The chest pad of a rowing machine is a plywood board with foam, under a vinyl cover stapled to the board's rear. We need a part that finishes this rear side and keeps the staples off the painted post.

The board is 198 mm wide and 278 mm long, with ends bowed outward. The cover's hem is 1 mm thick and runs 15 mm in from the board's edge all round; the staples' crowns stand another 0.65 mm proud. That leaves a bare area of 168 × 248 mm. The pad is drawn against a flat steel face, 100 mm wide, by two M10 screws on the long centre line, 100 mm apart and centred.

A user leans on the pad with up to 2,400 N. Sweat and cleaner run down behind it. One per machine, 300 a year.

Thickness is the point here. Hem and staple crowns together stand 1.65 mm off the board, so a 2 mm sheet holds them 0.35 mm clear of the steel.

ABS doesn't swell when wet, as bare plywood does, and it won't scratch the post's paint. At 300 a year I laser-cut it from flat sheet, with no tool to pay for. The pad's 2,400 N, spread over the post's face, comes to about 0.1 MPa.

The outline follows the board's, drawn in so that it clears the hem by 0.5 mm all round: 167 mm wide and 247 mm long, with the same bowed ends. The hem can then lie flat beside it.

Two 12.5 mm holes, 100 mm apart, pass the M10 screws with room for a board that isn't glued on quite true.

The model, in OpenSCAD:

```openscad
// Chest back.

$fn = 96;

CHEST_PITCH = 100;
CHEST_PAD = [[100, 104, 140], [100, -104, -140], 25];  // [half width, y, tip] of each end, corner radius
COVER_T = 1;
HEM = 15;
BACK_T = 2;
TEE_NUT_HOLE = 12.5;

eps = 0.01;

function pair(pitch) = [-pitch / 2, pitch / 2];

// Counterclockwise arc over one end of the pad; r is negative at the lower end.
function end_arc(end) =
    let (
        w = end[0],
        rise = end[2] - end[1],
        r = (w * w + rise * rise) / (2 * rise),
        a = asin(w / abs(r))
    )
    [for (i = [0:$fn])
        let (t = a * (1 - 2 * i / $fn))
        [r * sin(t), end[2] - r + r * cos(t)]];

module pad_plate(pad, thickness, inset = 0) {
    corner = pad[2];
    linear_extrude(thickness)
        offset(r = corner - inset)
            offset(delta = -corner)
                polygon(concat(end_arc(pad[0]), end_arc(pad[1])));
}

pad = CHEST_PAD;
screws = pair(CHEST_PITCH);

module back() {
    difference() {
        pad_plate(pad, BACK_T, COVER_T + HEM + 0.5);
        for (y = screws)
            translate([0, y, -eps])
                cylinder(d = TEE_NUT_HOLE, h = BACK_T + 2 * eps);
    }
}

back();
```
